- Right wall of a teaching robot's body, 90 mm long and 60 mm high outside. It carries a wheel's gearmotor and guides the sliding off-key.
- Datum: y from the front, h from the underside.
- Gearmotor, put in from inside: case 23.2 x 12.3 mm, centred at y 26.3, h 11.5; ears with M2 holes 27.4 mm apart along y.
- Floor and lid, 3 mm thick: tabs 12.8 mm wide at y 6.4, 32.1, 57.9 and 83.6.
- End walls, 3 mm thick: tabs 10.7 mm high at h 19.2 and 40.8.
- M2 x 8 screws enter through the outermost floor and lid tabs and all end tabs, and need replaceable threads.
- Key: 22 mm wide, 3 mm thick, centred at y 72, h 31.5. Its 27 mm head must stop inside.
- Loads: key, 50 N outward or 60 N down; wheel, 44 N up and 0.196 N m.
- 300 a year, no tooling, indoors.

Screws must enter this wall edge-on, and wood does not hold an M2 thread for long. Each screw therefore gets a 2.2 mm slot, crossed by a 4.1 mm pocket for a standard nut. The nut pushes in from the side and cannot turn. It seats 5.6 mm from the outside, with 2.6 mm of wood in front of it, and the slot ends 0.8 mm past the screw's tip.

Nothing here needs more than through-cuts, so the wall is laser-cut from 3 mm MDF without tooling.

The motor's window is 23.5 x 12.6 mm, 0.3 mm over the case, so its edges take the wheel's torque. The wheel's 44 N presses on the upper edge. Below the window only 2.2 mm remains over one floor tab.

The key's slot is 22.5 x 3.5 mm. The 27 mm head overlaps it by 2.25 mm at each end. The nut slots are open sideways, so only the screws' grip holds the wall against the 50 N pull.

CAD program (build123d, mm):

```python
"""Key side plate. The right side. It guides the key's ring, and the key's head stops on it when it is pulled."""

from build123d import *

SHEET = 3
HEIGHT = 60
LENGTH = 90
PLAY = 0.2  # of each finger in its gap
FIT = 0.3  # of a moulded part in a cut opening
SLIDE_PLAY = 0.5  # of wood that runs in a cut slot
FINGER_Y = LENGTH / 7
FINGER_Z = (HEIGHT - 2 * SHEET) / 5
M2_HOLE = 2.2
M2_NUT_FLATS = 4
LID_SCREW_Y = (FINGER_Y / 2, LENGTH - FINGER_Y / 2)
END_SCREW_H = (HEIGHT / 2 - FINGER_Z, HEIGHT / 2 + FINGER_Z)
NUT_SEAT, NUT_POCKET, NUT_SLOT_END = 5.6, 2.2, 8.8  # inward from the outside of the box
NUT_POCKET_WIDE = M2_NUT_FLATS + 0.1  # the largest nut is pushed in by hand, and the smallest cannot turn
AXLE_Y = 21
AXLE_H = 11.5
MOTOR_LONG, MOTOR_WIDE, MOTOR_OFFSET = 23.2, 12.3, 5.3
EAR_PITCH = 27.4
BOARD_THICK = 1.6
BOARD_Y = 56
SPACER_LONG = 15
BOARD_H = 2 * SHEET + SPACER_LONG
SWITCH_AT = (7.5, 16, 90)
SWITCH_HIGH = 6.4
KEY_RING_D = 22
KEY_LIFT = 1  # above the switch's case
KEY_Y = BOARD_Y + SWITCH_AT[1]
KEY_H = BOARD_H + BOARD_THICK + SWITCH_HIGH + KEY_LIFT


def side_outline():
    """Both sides: x from the face, y up."""
    nut_slots = [
        *[Location((y, h), angle) for y in LID_SCREW_Y for h, angle in ((0, 90), (HEIGHT, -90))],
        *[Location((y, h), angle) for h in END_SCREW_H for y, angle in ((0, 0), (LENGTH, 180))],
    ]
    with BuildSketch() as outline:
        Rectangle(LENGTH, HEIGHT, align=Align.MIN)
        with Locations((LENGTH / 2, HEIGHT / 2)):
            with GridLocations(2 * FINGER_Y, HEIGHT, 4, 2):
                Rectangle(FINGER_Y + PLAY / 2, 2 * SHEET, mode=Mode.SUBTRACT)
            with GridLocations(LENGTH, 2 * FINGER_Z, 2, 2):
                Rectangle(2 * SHEET, FINGER_Z + PLAY / 2, mode=Mode.SUBTRACT)
        with Locations(*nut_slots):  # each takes an M2 x 8 screw and an ISO 4032 M2 nut
            Rectangle(NUT_SLOT_END, M2_HOLE, align=(Align.MIN, Align.CENTER), mode=Mode.SUBTRACT)
            with Locations((NUT_SEAT + NUT_POCKET / 2, 0)):
                Rectangle(NUT_POCKET, NUT_POCKET_WIDE, mode=Mode.SUBTRACT)
        with Locations((AXLE_Y + MOTOR_OFFSET, AXLE_H)):  # window and ear holes of a 9 g micro-servo case
            Rectangle(MOTOR_LONG + FIT, MOTOR_WIDE + FIT, mode=Mode.SUBTRACT)
            with GridLocations(EAR_PITCH, 0, 2, 1):
                Circle(M2_HOLE / 2, mode=Mode.SUBTRACT)
    return outline.sketch


with BuildPart() as plate:
    with BuildSketch():
        add(side_outline())
        with Locations((KEY_Y, KEY_H + SHEET / 2)):
            Rectangle(KEY_RING_D + SLIDE_PLAY, SHEET + SLIDE_PLAY, mode=Mode.SUBTRACT)
    extrude(amount=SHEET)

result = plate.part
```
